Each of two camera channels in a surgical microscope needs a part that holds its imaging lens and its camera on one axis.

Datum: top face of the optical deck, distances upwards.

- Deck: 8 mm thick, with a 12 mm through hole on each channel's axis. The axes are 24 mm apart.
- Lens: 9 mm diameter, 5 mm thick, f 40. Its middle belongs at -4.5 mm, so the image forms at +35.5 mm.
- Camera: 14 g, 22 mm square. It has a 16.04 mm socket 7 mm deep, and its sensor lies 8.5 mm behind the socket's mouth. An M3 set screw sits 3 mm from the mouth.
- The camera must slide 1 mm each way to focus and turn to level the picture.
- No stray reflections; image diagonal 4.9 mm.
- 200 a year.

Lens seat, deck spigot and camera seat must share one axis, which makes this a turned part. Aluminium is light on a moving deck, and black anodising cuts reflections. It isn't enough in a plain bore: light from outside the picture grazes its wall at 15 degrees or less, where even a smooth black surface throws a quarter or more of it on towards the sensor. So the bore has a fine thread, M9x0.5, from the top down to 1 mm short of the lens's shoulder. Its flanks meet that light steeply and send back down what they reflect. Only the crests, 0.1 mm wide in every 0.5, still graze it, and throw on about a fifth of what a plain bore would. The thread is cut in the lathe with a single point, before anodising: a tap would need an 8.5 mm bore and leave wider crests.

The spigot is 11.95 mm across and reaches 7 mm into the deck's hole, where it is bonded. The lens goes in from below, into a 9.05 mm seat 5 mm deep, up to the shoulder of the 8.4 mm bore, and is bonded there by its rim. That puts its middle at -4.5 mm.

With the image at 35.5 mm, the camera's mouth lies at 27 and its socket's floor at 34. The barrel therefore ends at 33: 1 mm is free for focusing downwards, and 5 mm still engages when the camera is 1 mm up. The 16 mm outside lets the camera slide and turn until its set screw is tightened. The shoulder on the deck sets the height without measuring.

The model, in OpenSCAD:

```openscad
// Lens barrel, about its channel's axis. The deck's top face lies at z = 19.

$fn = 96;
eps = 0.01;

EDGE = 0.3;
DECK_Z = [11, 19];

IMAGING_LENS = [9, 5];  // diameter, thickness
IMAGING_F = 40;
// depths from the camera's mouth, and its travel each way to focus
CAMERA_SOCKET = 7;
SENSOR_DEPTH = 8.5;
CAMERA_SLIDE = 1;
IMAGING_Z = DECK_Z[0] + 1;
IMAGE_Z = IMAGING_Z + IMAGING_LENS[1] / 2 + IMAGING_F;
CAMERA_Z = IMAGE_Z - SENSOR_DEPTH;
BARREL_Z = [IMAGING_Z, CAMERA_Z + CAMERA_SOCKET - CAMERA_SLIDE];
BARREL_D = [11.95, 16];  // in the deck, above it
BORE = 8.4;
BORE_THREAD = 9;  // M9x0.5 against reflections, drawn at its full diameter
LENS_SHOULDER = 1;  // the plain bore left above the lens

// A turned step with its outside corners chamfered, at the bottom and, if asked, at the top.
module step(d, z0, z1, top = true) {
    r = d / 2;
    rotate_extrude()
        polygon(concat(
            [[0, z0], [r - EDGE, z0], [r, z0 + EDGE]],
            top ? [[r, z1 - EDGE], [r - EDGE, z1]] : [[r, z1]],
            [[0, z1]]
        ));
}

module barrel() {
    thread_z = BARREL_Z[0] + IMAGING_LENS[1] + LENS_SHOULDER;

    difference() {
        union() {
            step(BARREL_D[0], BARREL_Z[0], DECK_Z[1] + EDGE, top = false);
            step(BARREL_D[1], DECK_Z[1], BARREL_Z[1]);
        }

        // plain bore
        translate([0, 0, BARREL_Z[0] - eps])
            cylinder(d = BORE, h = BARREL_Z[1] - BARREL_Z[0] + 2 * eps);

        // lens seat, from below
        translate([0, 0, BARREL_Z[0] - eps])
            cylinder(d = IMAGING_LENS[0] + 0.05, h = IMAGING_LENS[1] + eps);

        // thread, from above, with its lead-in chamfer
        translate([0, 0, thread_z])
            cylinder(d = BORE_THREAD, h = BARREL_Z[1] - thread_z + eps);
        translate([0, 0, BARREL_Z[1] - EDGE])
            cylinder(r1 = BORE_THREAD / 2, r2 = BORE_THREAD / 2 + EDGE + eps, h = EDGE + eps);
    }
}

barrel();
```
